- Eight cables, up to 7 mm thick, come down through the middle of a robot's slewing hub and turn level under it. A boom slides back and forth just below. This part keeps the cables off the boom's rail.
- Datum: hub axis, and the hub's underside, which is 244 × 110.
- Cable hole: 50 wide. Six cables leave to one long side, two to the other; the six must be tied.
- Fixing points: M4 threads at ±64 along the boom and ±45 across, each with a 10 mm spacer sleeve.
- Two guide carriages hang from the hub at ±81.25 along the boom, each 77.5 long and 63 wide.
- Rail: 20 wide, its top 12.5 below the hub.
- Cables flex as the hub turns through 400 degrees.
- 20 a year.

Between the spacers' ends and the rail's top there are only 2.5 mm. A flat 1 mm sheet uses one of them and leaves 1.5 of air over the sliding rail. Anything folded would use that up, so the part stays flat.

I take stainless 304: cables rub on it, and a coat would wear through. It is laser-cut and then tumbled, which rounds the edges that the cables lie against.

The outline is 140 × 108, just inside the hub's width. Two notches let the carriages through with 2.5 mm all round, which leaves an 80 mm wide middle under the cable hole and a 20 mm strip along each side for the screws. Corners have a 4 mm radius.

Two 3 × 8 slots, 54 apart on the side where the six cables leave, take a cable tie. Four 4.5 mm holes match the threads in the hub.

CAD program (build123d, mm):

```python
"""Cable shield. The wrist's cables lie on it and are tied to it, clear of the rail that slides beneath.
Origin on the hub's axis, at the sheet's underside, 11 mm below the hub's; x runs along the boom, z up."""

from collections import namedtuple
from build123d import *

CLEAR = {3: 3.4, 4: 4.5, 5: 5.5, 6: 6.6, 8: 9, 10: 11, 12: 13.5, 16: 17.5, 20: 22}  # ISO 273 clearance holes


def row(count, pitch, middle=0):
    return [middle + (k - (count - 1) / 2) * pitch for k in range(count)]


def grid(xs, ys):
    return [(x, y) for x in xs for y in ys]


def pair(distance, middle=0):
    return row(2, distance, middle)


Guide = namedtuple("Guide", "width height waist pitch screw sink top gap flange_w body flange length steel holes thread deep")
GUIDE_20 = Guide(20, 17.5, 14.6, 60, 5, 8.5, 30, 4.6, 63, 42, 10, 77.5, 50.5, (40, 53), 6, 10)
HUB = (244, 110, 25)
R_BLOCK_XS = pair(162.5)
SHIELD_T = 1
SHIELD_SCREWS = grid(pair(128), pair(90))


def holes(points, diameter):
    with Locations(*points):
        Circle(diameter / 2, mode=Mode.SUBTRACT)


def window(points, size, radius, mode=Mode.SUBTRACT):
    with Locations(*points):
        RectangleRounded(*size, radius, mode=mode)


with BuildPart() as shield:
    with BuildSketch() as plan:
        Rectangle(140, HUB[1] - 2)
        with Locations(*grid(R_BLOCK_XS, [0])):
            Rectangle(GUIDE_20.length + 5, GUIDE_20.flange_w + 5, mode=Mode.SUBTRACT)
        fillet(plan.vertices(), 4)
        window(grid(pair(54), [42]), (3, 8), 1)  # for the cable tie
        holes(SHIELD_SCREWS, CLEAR[4])
    extrude(amount=SHIELD_T)

result = shield.part
```
